A benchtop chiller, about 60 kg when filled, stands on this part, which carries its machinery. In mm: x runs back from the cabinet's front, y left from the centreline, z up from the bench.

- Machinery sits at z 20. M6 bolts from above reach up to 10.3 mm below that face:
  - bulkhead: x 58, y 0 and ±135
  - fan: x 197, y ±77
  - compressor, 10.5 kg: x 249.2 and 350.8, y ±82.5
  - valve stand: x 413, y 125
  - tank shelf: x 418, y -70
  - pump motor, 6.5 kg: x 464 and 572, y -55 and -125
- Rear panel: inner face x 653.8, M4 screws at z 8.5, y 0 and ±140.
- Side panels drop in tongues 1.2 × 10 mm, 8 mm deep, at x 46.4 and 611.4, y ±167.
- Stay within y ±182.8 and behind x 7.5.
- Provide five earth points.
- Four cable-tie mounts, made for 4.8 mm holes in sheet up to 1.6 mm, push in from above: x 110, y -162; x 215, y 130; x 230, y -138; x 360, y 155.
- Leaked coolant must drain; 12 mm fingers must not enter.
- Make 3,000 a year.

The weight above and the bolt ends below decide the shape. I use 2 mm DC01 steel, turret-punched, bent and powder-coated against leaked coolant. In bending it is (2/1.2)³ = 4.6 times as stiff as 1.2 mm sheet.

All four edges turn down, which stiffens the deck and lifts it to 20 mm. Bolts reaching 10.3 mm down then stay 9.7 mm off the bench. The side flanges turn in again by 10 mm, so the machine stands on two flat strips and not on cut edges. The front and rear flanges stop 1 mm short of the bench.

An M6 thread would have only two turns in 2 mm sheet, so 15 M6 clinch nuts take the machinery. Three M4 ones take the rear panel. Five M4 clinch studs, in 4 mm holes, are the earth points. Powder coat insulates, so the deck is masked round each. The tongues drop into slots of 2.4 × 11 mm.

The cable-tie mounts listed above grip 1.6 mm at most, and the sheet is 0.4 mm thicker, so their barbs couldn't open under it. I ask the wiring's designer for fir-tree mounts in their place, which hold in 2 mm sheet, and the deck has four 6.5 mm holes for them. Below the sheet their stems must be shorter than the 18 mm down to the bench.

Two rows of 17 slots, 20 × 6 mm, let air and leaked coolant through but stop a finger. The price is that a leak reaches the bench. The front edge, at x 9, keeps 1.5 mm from the limit there.

The model, in FreeCAD:

```python
"""Base."""

import math

import FreeCAD as App
import Part
from FreeCAD import Vector

X = Vector(1, 0, 0)
Y = Vector(0, 1, 0)
Z = Vector(0, 0, 1)
SIDES = (-1, 1)
L = 655
HW = 184
SKIRT = 1
T, TB, R = 1.2, 2, 2  # panel sheet, base sheet, inside bend radius
CLINCH = {4: 5.4, 6: 8.7}  # self-clinching nuts: hole
DECK, BASE_X, BASE_HW = 20, 9, HW - T - 0.4
BULK, WRAP = 44.6, L - 43  # front face of the bulkhead, front edge of the rear panel
BACK, REAR_IN = BULK + T, L - T
TONGUE = (162, 172)
FAN_MOTOR_X = 197
COMP_X = 300
COMP_FEET = [(COMP_X + u, v, DECK) for u in (-50.8, 50.8) for v in (-82.5, 82.5)]  # 4 x 6.5 inch
EVAP_Z = 348
LOW_Z = EVAP_Z - 77
SOLENOID = Vector(385, 125, LOW_Z)
STAND_X = SOLENOID.x + 10
LEG_X = 402
LEG_Y = -70
PUMP = Vector(518, 5, DECK + 76.2)  # NEMA 48 shaft height
MOTOR_FEET = [(PUMP.x + u, v, DECK) for u in (-54, 54) for v in (-125, -55)]
FOOT_BOLTS = [(58, y, DECK) for y in (-135, 0, 135)]
FAN_BOLTS = [(FAN_MOTOR_X, s * 77, DECK) for s in SIDES]
LEG_BOLT, STAND_BOLT = (LEG_X + 16, LEG_Y, DECK), (STAND_X + 18, SOLENOID.y, DECK)
BASE_SCREWS = [(REAR_IN, y, 8.5) for y in (-140, 0, 140)]
NUTS = [  # thread, the screws' way, places on the face that they enter
    (6, -Z, [*FOOT_BOLTS, *FAN_BOLTS, *COMP_FEET, *MOTOR_FEET, LEG_BOLT, STAND_BOLT]),
    (4, -X, BASE_SCREWS)]
EARTHS = {  # the stud's foot
    "supply": (632, -20, DECK - TB),  # the supply's earth has this stud to itself
    "base": (632, 20, DECK - TB),
    "stand": (460, 162, DECK - TB),
    "pump": (472, 125, DECK - TB),
    "motors": (285, 160, DECK - TB)}
MOUNT_HOLE = 6.5  # for fir-tree mounts; those for 4.8 mm holes grip only 1.6 mm of sheet
PUSH_MOUNTS = {  # nylon saddles for cable ties, which keep the wires off the steel: place on the deck
    "deck 1": (360, 155, DECK), "deck 2": (215, 130, DECK),
    "deck 3": (110, -162, DECK), "deck 4": (230, -138, DECK)}


def line(a, b):
    return Part.LineSegment(a, b).toShape()


def holes(d, depth, way, places):
    return [Part.makeCylinder(d / 2, depth, Vector(*p), way) for p in places]


def slot(x, y, z, w, h, depth):
    """A slot along X, centred on x, y."""
    r = h / 2
    u = w / 2 - r
    a, b = Vector(x - u, y - r, z), Vector(x + u, y - r, z)
    c, d = Vector(x + u, y + r, z), Vector(x - u, y + r, z)
    wire = Part.Wire([
        line(a, b),
        Part.Arc(b, Vector(x + w / 2, y, z), c).toShape(),
        line(c, d),
        Part.Arc(d, Vector(x - w / 2, y, z), a).toShape()])
    return Part.Face(wire).extrude(Z * depth)


def rounded(p, r):
    """Lines through the points p, with a radius at each square corner."""
    edges = []
    at = p[0]
    for a, b, c in zip(p, p[1:], p[2:]):
        u, v = (b - a).normalize(), (c - b).normalize()
        start, end = b - u * r, b + v * r
        middle = b + (v - u) * (r * (1 - math.sqrt(0.5)))
        edges += [line(at, start), Part.Arc(start, middle, end).toShape()]
        at = end
    return edges + [line(at, p[-1])]


def bent(p, way, length, t=TB, r=R):
    """A bent strip from the corners of its outer face; the sheet lies to their left, seen against way."""
    left = [way.cross(b - a).normalize() for a, b in zip(p, p[1:])]
    other = [c + (m + n) * (t / (1 + m.dot(n))) for c, m, n in zip(p, left[:1] + left, left + left[-1:])]
    edges = rounded(p, r + t) + [line(p[-1], other[-1])]
    edges += rounded(other[::-1], r) + [line(other[0], p[0])]
    return Part.Face(Part.Wire(edges)).extrude(way * length)


w, c = BASE_HW, R + TB
sides = bent(
    [Vector(BASE_X + c, y, z) for y, z in [(w - 10, 0), (w, 0), (w, DECK), (-w, DECK), (-w, 0), (10 - w, 0)]],
    X, REAR_IN - BASE_X - 2 * c)
ends = bent(
    [Vector(x, w - c, z) for x, z in [(REAR_IN, SKIRT), (REAR_IN, DECK), (BASE_X, DECK), (BASE_X, SKIRT)]],
    -Y, 2 * (w - c))
base = sides.fuse(ends).removeSplitter()

# The holes for the clinch nuts, earth studs and tie mounts.
cuts = []
for d, way, places in NUTS:
    cuts += holes(CLINCH[d], TB, way, places)
cuts += holes(4, TB, Z, EARTHS.values())
cuts += holes(MOUNT_HOLE, TB, -Z, PUSH_MOUNTS.values())

deck = DECK - TB
cuts += [Part.makeBox(2.4, 11, TB, Vector(x - 1.2, s * sum(TONGUE) / 2 - 5.5, deck))
         for x in (BACK + T / 2, WRAP - T / 2) for s in SIDES]
cuts += [slot(x, 16 * k, deck, 20, 6, TB) for x in (378, 600) for k in range(-9, 8)]

result = base.cut(cuts)
Part.show(result)
```
